- Frame and cylinder of a small air gripper; 5,000 a year. Z from the rear face, on the cylinder axis; room 32 (Y) × 20 mm (X).
- Piston: 10 mm seal, stops at Z 19.55; 3.94 mm rod, U-cup 4 × 7 × 2 ahead. 0.7 MPa.
- Cap: 12.9 mm flange, Z 2–3; O-ring sealing at 11 mm; DIN 472 ring for 13 mm at Z 1.
- Two levers, 6.4 wide, on 2 mm pins along X at Y ±7.6, Z 29.4. Rod pin, 5.8 × 1.5, enters sideways at Z 26.
- Guide at Z 32.4: M1.6 at X ±6.5, Y ±10; 1.5 mm dowels at X ±6.
- M3 mounts: rear (−5.7, 8.4), (5.7, −8.4); wide sides Y ±9.2, Z 18.7; +Y side X ±6.2, Z 23.1. Rear spigot 13 mm, pin 2.5 mm (5, 8.4).
- Two M3 air fittings, −Y side.
- Switches, 2.9 round, and holder feet, 4.7 × 1.2, enter from behind.

The switches and holders need long undercut grooves, so the body is a sawn length of extruded 6063-T6, 23.4 × 18 × 32.4 mm. Four round grooves are 3 mm across with 2.5 mm mouths; two stepped ones give the feet 4.9 × 1.4 mm.

The cylinder is bored from the rear in falling steps: 13, 11, 10, then 4 mm for the rod. Cap seal and piston seal thus pass the larger steps untouched and enter their own over a 20 degree lead. The U-cup sits behind a 5.6 mm rim, through which it can be folded in and hooked out. Hard anodising gives the piston a wearing surface.

A slot 6.6 mm wide and 7.5 mm deep across the front takes the levers. One cheek has a 1.6 mm hole for the rod pin.

The ports stand 5 mm off centre, beside the stepped groove. Their 1 mm passages slant by 15 degrees, since straight ones would run nearly along the cylinder wall. The thinnest wall, 0.4 mm, lies between ring groove and switch grooves.

The model, in CadQuery:

```python
"""Body."""

from math import cos, radians, sin, tan
import cadquery as cq

PITCH = {1: 0.25, 1.6: 0.35, 2: 0.4, 2.5: 0.45, 3: 0.5}  # ISO metric coarse
DRILL_POINT = 118
MOUTH = 0.15  # chamfer at a tapped hole
LEAD_IN = 0.3
BODY_L, BODY_W, BODY_T, BODY_R = 32.4, 23.4, 18, 0.5
SWITCH_D, SWITCH_MOUTH, SWITCH_X, SWITCH_Y = 3, 2.5, 7.5, 4.4
RAIL_MOUTH, RAIL_W, RAIL_DEPTH = 4.4, 4.9, 4.4  # stepped groove; a larger switch needs a holder with a 4.7 x 1.2 foot behind its lips
RAIL_LIP, RAIL_STEP = 0.8, 1.4
LIP_R, STEP_R = 0.25, 0.1
RECESS_D = 13  # pilot 13 H9
RING_AT, RING_GROOVE_D, RING_GROOVE_W = 1, 13.6, 1.1  # DIN 472 groove for a bore of 13
BORE = 10
CAP_SEAT_D, CAP_SEAT_END = 11, 7  # the piston seal passes it and the rear port untouched
SEAL_LEAD, SEAL_LEAD_ANGLE = 1, 20
ROD_HOLE = 4
ROD_SEAL_SEAT_D, ROD_SEAL_W = 7, 2.3  # groove for a U-cup 4 x 7 x 2
SEAL_RIM_D, SEAL_RIM_T = 5.6, 1  # the U-cup is folded in through this rim, and hooked out when worn
SLOT_W, SLOT_DEPTH = 6.6, 7.5
FEED_D, FEED_Z = 1.6, 26
MOUNT = 3
WIDE_Y, WIDE_Z = 9.2, 18.7
NARROW_X, NARROW_Z = 6.2, 23.1
NARROW_THREAD, NARROW_DRILL = 4, 4.9
REAR_X, REAR_Y = 5.7, 8.4
REAR_THREAD, REAR_DRILL = 6, 7.5
LOCATE_D, LOCATE_X = 2.5, 5  # pin hole 2.5 H9
LOCATE_DEPTH = 3
REAM_ROOM = 0.6  # drilled beyond a blind reamed length
PORTS = [(-5, 6.5), (5, 14.5)]  # X and Z
PASSAGE_D, PASSAGE_ANGLE, PASSAGE_OFFSET, PASSAGE_L = 1, 15, 0.6, 9.2
PIN_D = 2
PIN_Y = 7.6
PIN_Z = 29.4
SET_SCREW = 2
SET_SCREW_X = 5
BOLT = 1.6
BOLT_X = 6.5
BOLT_Y = 10
BOLT_THREAD, BOLT_DRILL = 5, 6.2
DOWEL_X = 6
DOWEL_HOLE = 1.48
DOWEL_DEPTH = 3.5
PISTON_STROKE = 2.3  # 0.1 more than the fingers need, for the play in the levers
OVERTRAVEL = 0.3  # left behind the piston when the closed fingers meet
LAND = 1
PISTON_GROOVE_W = 1.8
EDGE = 0.2
MAGNET_T = 2
MAGNET_PLAY = 0.15
COLLAR_T = 2.5
BUMPER_T = 1
CAP_FLANGE_T = 1
CAP_T = 4.2
CAP_BOSS_H = 1.3
RING_T = 1
CAP_Z = RING_AT + RING_T  # the air holds cap and ring against the rear wall of the groove
STEP_Z = RING_AT + RING_GROOVE_W + CAP_FLANGE_T
PISTON_Z = CAP_Z + CAP_T + CAP_BOSS_H + OVERTRAVEL
PISTON_HEAD = 2 * LAND + PISTON_GROOVE_W
COLLAR_AT = PISTON_HEAD + MAGNET_T + MAGNET_PLAY  # the collar stops on its shoulder and spares the brittle magnet
BUMPER_AT = COLLAR_AT + COLLAR_T
BORE_END = PISTON_Z + BUMPER_AT + BUMPER_T + PISTON_STROKE
ROD_SEAL_Z = BORE_END + SEAL_RIM_T
SEAL_SLOPE = tan(radians(SEAL_LEAD_ANGLE))
CHEEK = (BODY_T - RAIL_MOUTH) / 2
REAR_HOLES = [(-REAR_X, REAR_Y), (REAR_X, -REAR_Y)]
SET_SCREWS = [(-SET_SCREW_X, PIN_Y), (SET_SCREW_X, -PIN_Y)]
BOLTS = [(x, y) for y in (BOLT_Y, -BOLT_Y) for x in (-BOLT_X, BOLT_X)]
DOWELS = [(-DOWEL_X, 0), (DOWEL_X, 0)]


def core(thread):
    """The tap drill."""
    return thread - PITCH[thread]


def pilot(d):
    """The drill that goes before a reamer or a grinding pin."""
    return round(d - 0.1, 1)


def point(d):
    """The length of a drill's point."""
    return d / 2 / tan(radians(DRILL_POINT / 2))


def facing(body, outward, *places):
    """Places on a face of the body, each with its Z out of the metal."""
    face = cq.Workplane(cq.Plane(origin=places[0], normal=outward))
    return body.copyWorkplane(face).newObject([cq.Vector(place) for place in places])


def tapped_hole(places, thread, length, drilled=None, mouth=MOUTH):
    """A chamfered thread; a blind one has the tap drill's hole beyond it."""
    if drilled:
        places = drilled_hole(places, core(thread), drilled).newObject(places.objects)
    return places.cskHole(thread, thread + 2 * mouth, 90, length)


def drilled_hole(places, d, depth):
    drill = (
        cq.Workplane("XZ")
        .polyline([(0, 0), (0, -depth - point(d)), (d / 2, -depth), (d / 2, 0)])
        .close()
        .revolve(360, (0, 0), (0, 1))
        .val()
    )
    return places.cutEach(lambda place: drill.moved(place), True)


def pin_hole(places, d, depth):
    """A blind fitting hole with a lead-in, and the pilot's hole beyond it."""
    drilled = drilled_hole(places, pilot(d), depth + REAM_ROOM)
    return drilled.newObject(places.objects).cskHole(d, d + 2 * LEAD_IN, 90, depth)


def is_lip(edge):
    """Whether a lengthwise edge is at the mouth of a switch groove or a rail."""
    x, y = abs(edge.Center().x), abs(edge.Center().y)
    wide_lip = x > BODY_T / 2 - STEP_R and y < SWITCH_Y + SWITCH_D
    narrow_lip = y > BODY_W / 2 - STEP_R and x < RAIL_W
    return wide_lip or narrow_lip


def profiled_body():
    switch_mouths = (
        cq.Workplane()
        .rarray(BODY_T, 2 * SWITCH_Y, 2, 2)
        .rect(BODY_T - 2 * SWITCH_X, SWITCH_MOUTH)
        .extrude(BODY_L)
    )
    switch_grooves = (
        cq.Workplane()
        .rarray(2 * SWITCH_X, 2 * SWITCH_Y, 2, 2)
        .circle(SWITCH_D / 2)
        .extrude(BODY_L)
    )
    rail_y = (BODY_W - RAIL_DEPTH) / 2
    rails = (
        cq.Workplane()
        .pushPoints([(0, rail_y), (0, -rail_y)])
        .rect(RAIL_MOUTH, RAIL_DEPTH)
        .extrude(BODY_L)
    )
    depths = (RAIL_LIP + RAIL_STEP / 2, RAIL_DEPTH - RAIL_STEP / 2)
    rail_steps = (
        cq.Workplane()
        .pushPoints([(0, side * (BODY_W / 2 - depth)) for depth in depths for side in (1, -1)])
        .rect(RAIL_W, RAIL_STEP)
        .extrude(BODY_L)
        .edges("|Z")
        .fillet(STEP_R)
    )
    return (
        cq.Workplane()
        .rect(BODY_T, BODY_W)
        .extrude(BODY_L)
        .edges("|Z")
        .fillet(BODY_R)
        .cut(switch_mouths)
        .cut(switch_grooves)
        .cut(rails)
        .cut(rail_steps)
        .edges("|Z")
        .filter(is_lip)
        .fillet(LIP_R)
    )


def passage(x, z):
    """Where the slanted drilling of the port at x, z crosses the narrow face, and its way in."""
    side = 1 if x > 0 else -1
    lean = radians(PASSAGE_ANGLE)
    return cq.Vector(x + side * PASSAGE_OFFSET, -BODY_W / 2, z), cq.Vector(-side * sin(lean), cos(lean), 0)


BORE_OUTLINE = [
    (RECESS_D / 2 + EDGE, 0), (RECESS_D / 2, EDGE), (RECESS_D / 2, STEP_Z),
    (CAP_SEAT_D / 2 + SEAL_LEAD * SEAL_SLOPE, STEP_Z), (CAP_SEAT_D / 2, STEP_Z + SEAL_LEAD), (CAP_SEAT_D / 2, CAP_SEAT_END),
    (BORE / 2, CAP_SEAT_END + (CAP_SEAT_D - BORE) / 2 / SEAL_SLOPE), (BORE / 2, BORE_END),
    (SEAL_RIM_D / 2 + EDGE, BORE_END), (SEAL_RIM_D / 2, BORE_END + EDGE / SEAL_SLOPE), (SEAL_RIM_D / 2, ROD_SEAL_Z + ROD_SEAL_W)]

body = profiled_body()

# Cap seat, cylinder, rod hole, and the grooves for ring and rod seal
bore = (
    cq.Workplane("XZ")
    .polyline([(0, 0), *BORE_OUTLINE, (ROD_HOLE / 2, ROD_SEAL_Z + ROD_SEAL_W), (ROD_HOLE / 2, BODY_L), (0, BODY_L)])
    .close()
    .revolve(360, (0, 0), (0, 1))
)
ring_groove = cq.Workplane(origin=(0, 0, RING_AT)).circle(RING_GROOVE_D / 2).extrude(RING_GROOVE_W)
rod_seal_groove = cq.Workplane(origin=(0, 0, ROD_SEAL_Z)).circle(ROD_SEAL_SEAT_D / 2).extrude(ROD_SEAL_W)
body = body.cut(bore).cut(ring_groove).cut(rod_seal_groove)

# Lever slot
body = body.cut(
    cq.Workplane(origin=(0, 0, BODY_L - SLOT_DEPTH))
    .box(SLOT_W, BODY_W, SLOT_DEPTH, centered=(True, True, False))
)

for side in (1, -1):
    # Wide faces: lever pins and mounting holes
    pins = facing(body, (side, 0, 0), *[(side * BODY_T / 2, y, PIN_Z) for y in (PIN_Y, -PIN_Y)])
    body = pins.cskHole(PIN_D, PIN_D + 2 * LEAD_IN, 90, CHEEK)
    mounts = facing(body, (side, 0, 0), *[(side * BODY_T / 2, y, WIDE_Z) for y in (WIDE_Y, -WIDE_Y)])
    body = tapped_hole(mounts, MOUNT, BODY_T / 2)
feed = facing(body, (1, 0, 0), (BODY_T / 2, 0, FEED_Z))
body = feed.cskHole(FEED_D, FEED_D + 2 * LEAD_IN, 90, CHEEK)

# Mounting holes in the narrow face opposite the ports
mounts = facing(body, (0, 1, 0), *[(x, BODY_W / 2, NARROW_Z) for x in (NARROW_X, -NARROW_X)])
body = tapped_hole(mounts, MOUNT, NARROW_THREAD, NARROW_DRILL)

# Rear face
mounts = facing(body, (0, 0, -1), *[(x, y, 0) for x, y in REAR_HOLES])
body = tapped_hole(mounts, MOUNT, REAR_THREAD, REAR_DRILL)
body = pin_hole(facing(body, (0, 0, -1), (LOCATE_X, REAR_Y, 0)), LOCATE_D, LOCATE_DEPTH)

# Front face
bolts = facing(body, (0, 0, 1), *[(x, y, BODY_L) for x, y in BOLTS])
body = tapped_hole(bolts, BOLT, BOLT_THREAD, BOLT_DRILL)
set_screws = facing(body, (0, 0, 1), *[(x, y, BODY_L) for x, y in SET_SCREWS])
body = tapped_hole(set_screws, SET_SCREW, BODY_L - PIN_Z, BODY_L - PIN_Z + PIN_D / 2)
dowels = facing(body, (0, 0, 1), *[(x, y, BODY_L) for x, y in DOWELS])
body = pin_hole(dowels, DOWEL_HOLE, DOWEL_DEPTH)

# Ports, each with a drilling to its chamber
for x, z in PORTS:
    port = facing(body, (0, -1, 0), (x, -BODY_W / 2, z))
    body = tapped_hole(port, MOUNT, NARROW_THREAD, NARROW_DRILL)
    start, inward = passage(x, z)
    body = drilled_hole(facing(body, -inward, start), PASSAGE_D, PASSAGE_L)

result = body
```
